This piece closes the underside of a desktop robot's base and carries its electrics. Datum: middle of the width, front end of the base's side rails, y to the rear.
- The base is 430 mm wide and runs from y = 0 to 485; a console in front reaches y = -88. Stay inside this outline.
- Side rails: M5 threads at x = ±183, y = 90, 235 and 380.
- Four feet, with 40 mm shoulders and M8 studs, screw into the rails through the floor at x = ±183, y = 30 and 440. Each carries about 180 N.
- Console: M4 nuts at x = -150, 0 and 150, y = -73, in a flange that ends at y = -66. The base's front plate begins at y = -15.
- Electrics tray, 5.5 kg: M4 points at (±160, 15), (±160, 432), (-43, 205) and (42, 205), 5 mm above the floor.
- Earth connection at (-90, 458).
- Cooling air enters here; a rear fan draws it out through 12 cm².
- 300 a year, indoors.

A flat sheet does all of this, so the floor is laser-cut from 3 mm DC01 steel and painted. It measures 426 x 567 mm, which keeps its edges 2 mm inside the base at the sides and rear and 4 mm inside the console.

Taken as a strip 460 mm long and 366 mm between the side screws, it sags about 0.16 mm under the tray's 55 N. The feet clamp it against the rails, so their load only squeezes the sheet.

The tray's six points are 7.1 mm holes for self-clinching standoffs, and the earth point is a hole for a pressed M4 stud. Neither needs welding.

Air comes in through 23 slots of 36 x 4 mm. They lie between the console's flange and the front plate, where nothing covers them. Together they open 32 cm², more than twice the fan's outlet, so the floor does not throttle it.

The model, in FreeCAD:

```python
"""Floor."""

import FreeCAD as App
import Part
from FreeCAD import Vector
from math import cos, radians

CLEARANCE = {3: 3.4, 4: 4.5, 5: 5.5, 6: 6.6, 8: 9}  # ISO 273, medium
STANDOFF_D = {3: 4.2, 4: 7.1}
STUD_D = 4
BASE_W = 430
BASE_L = 485
HALF = BASE_W / 2
FEET_Y = (30, 440)
FLOOR_T, FLOOR_FRONT = 3, -84
FLANGE_SCREW = 32
FLOOR_SCREWS_Y = (90, 235, 380)
CONSOLE_TOP = 20
SLOPE = 53
SLOPE_L = 113
CONSOLE_FRONT = -CONSOLE_TOP - SLOPE_L * cos(radians(SLOPE))
CONSOLE_NUTS = [(x, CONSOLE_FRONT + 15) for x in (-150, 0, 150)]
TRAY_POSTS = [(x, y) for x in (-160, 160) for y in (15, 432)] + [(-43, 205), (42, 205)]
FLOOR_EARTH = (-90, 458)


def slot(x, y, length, width):
    """A slot along y through the floor, centred on x, y."""
    r = width / 2
    low, high = y - length / 2 + r, y + length / 2 - r
    edges = [
        Part.LineSegment(Vector(x + r, low, 0), Vector(x + r, high, 0)),
        Part.Arc(Vector(x + r, high, 0), Vector(x, high + r, 0), Vector(x - r, high, 0)),
        Part.LineSegment(Vector(x - r, high, 0), Vector(x - r, low, 0)),
        Part.Arc(Vector(x - r, low, 0), Vector(x, low - r, 0), Vector(x + r, low, 0)),
    ]
    wire = Part.Wire([e.toShape() for e in edges])
    return Part.Face(wire).extrude(Vector(0, 0, FLOOR_T))


def drilled(points, d, depth):
    return [Part.makeCylinder(d / 2, depth, Vector(x, y, FLOOR_T - depth)) for x, y in points]


def clear(points, size, depth):
    return drilled(points, CLEARANCE[size], depth)


FLOOR_SCREWS = [(side * (HALF - FLANGE_SCREW), y) for side in (-1, 1) for y in FLOOR_SCREWS_Y]
FEET = [(side * (HALF - FLANGE_SCREW), y) for side in (-1, 1) for y in FEET_Y]

part = Part.makeBox(
    BASE_W - 4, BASE_L - 2 - FLOOR_FRONT, FLOOR_T, Vector(-(BASE_W - 4) / 2, FLOOR_FRONT, 0)
)
part = part.makeFillet(4, [e for e in part.Edges if e.BoundBox.ZLength > FLOOR_T / 2])

cuts = [slot(12 * i, FLOOR_FRONT / 2, 36, 4) for i in range(-11, 12)]  # air inlet
cuts += clear(FLOOR_SCREWS, 5, FLOOR_T)
cuts += clear(FEET, 8, FLOOR_T)
cuts += clear(CONSOLE_NUTS, 4, FLOOR_T)
cuts += drilled(TRAY_POSTS, STANDOFF_D[4], FLOOR_T)
cuts += drilled([FLOOR_EARTH], STUD_D, FLOOR_T)

result = part.cut(cuts)
Part.show(result)
```
